The first length of a freezer's evaporator cools the chamber's ceiling from outside the liner, buried in foam for life, with R-508B boiling in it near -88 °C and a leak test at 30 bar. In mm as x/y/z from the centreline, the cabinet's front and the ground, it starts 10 mm down in an 8 mm socket with its mouth at -300/755/310, rises through a 14 mm hole in the cabinet's underside at z 435, and ends pointing down, 10 mm inside a tube of 8.1 mm bore with its mouth at 385.75/120/1720. The liner's roof is at z 1846, its side walls at x ±381 and its rear wall, with other tubes on it, reaches y 696; the shell's inner faces are at z 1979 and y 818, stock tube is 6 m long, and 3,000 coils are needed a year.

Joints buried in foam cannot be repaired, so this coil is one piece, about 3.95 m long, from 6 m stock. It is 8 × 0.7 mm copper tube, bent to an 18 mm radius. At the 30 bar test the wall sees 3 × 6.6 / 1.4 = 14 MPa.

The tube rises at y 755, 55 mm clear of the tubes on the liner's rear wall. Its middle line then runs at z 1850, so the 8 mm tube lies on the roof and draws heat straight from the steel. Three runs between front and back, at x -300, -50 and 200, spread the cooling over the ceiling.

At the right edge the tube goes out to x 410 before it turns down, then slants back to x 385.75. A single 18 mm bend directly above the wall would cut through the liner's corner. The last 8 mm end slides into the 8.1 mm bore of the next length, so the joint needs no separate coupling.

The part in CadQuery (millimetres):

```python
"""Ceiling coil."""

from math import tan
import cadquery as cq

WIDTH, HEIGHT = 1030, 1980
DEPTH = 820
WALL = 135
SKIN = 1
SIDE, CAB_H, MID = WIDTH / 2, HEIGHT - DEPTH, (HEIGHT + DEPTH) / 2
ROOM_X, ROOM_H = SIDE - WALL, CAB_H - 2 * WALL
LARGE, MEDIUM = (9.5, 0.7, 20), (8, 0.7, 18)  # d, wall, bend
SOCKET = 10
RISER = (-300, 755)
REDUCER_TOP = 310
WRAP_FRONT, WRAP_Z, COIL_END = 120, 1680, 40
WRAP_TOP = MID + ROOM_H / 2 + SKIN + MEDIUM[0] / 2
UPPER = (ROOM_X + SKIN + LARGE[0] / 2, WRAP_FRONT, WRAP_Z)  # the next length's first corner, COIL_END below its mouth

POINTS = [
    (*RISER, REDUCER_TOP - SOCKET), (*RISER, WRAP_TOP),
    *[(x, WRAP_FRONT + y, WRAP_TOP) for x, y in ((RISER[0], 0), (-50, 0), (-50, 480), (200, 480), (200, 0), (410, 0))],
    (410, WRAP_FRONT, WRAP_TOP - 42), (*UPPER[:2], WRAP_TOP - 76), (*UPPER[:2], UPPER[2] + COIL_END - SOCKET),
]


def bent_path(points, radius):
    """Straight runs joined by tangent bends, starting at the origin."""
    points = [cq.Vector(*p) - cq.Vector(*points[0]) for p in points]
    edges, start = [], points[0]
    for before, corner, after in zip(points, points[1:], points[2:]):
        way_in, way_out = (corner - before).normalized(), (after - corner).normalized()
        setback = radius * tan(way_in.getAngle(way_out) / 2)
        bend_start, bend_end = corner - way_in * setback, corner + way_out * setback
        edges.append(cq.Edge.makeLine(start, bend_start))
        edges.append(cq.Edge.makeTangentArc(bend_start, way_in, bend_end))
        start = bend_end
    edges.append(cq.Edge.makeLine(start, points[-1]))
    return cq.Wire.assembleEdges(edges)


d, wall, radius = MEDIUM
# the first run rises along z
result = cq.Workplane("XY").circle(d / 2).circle(d / 2 - wall).sweep(bent_path(POINTS, radius))
```
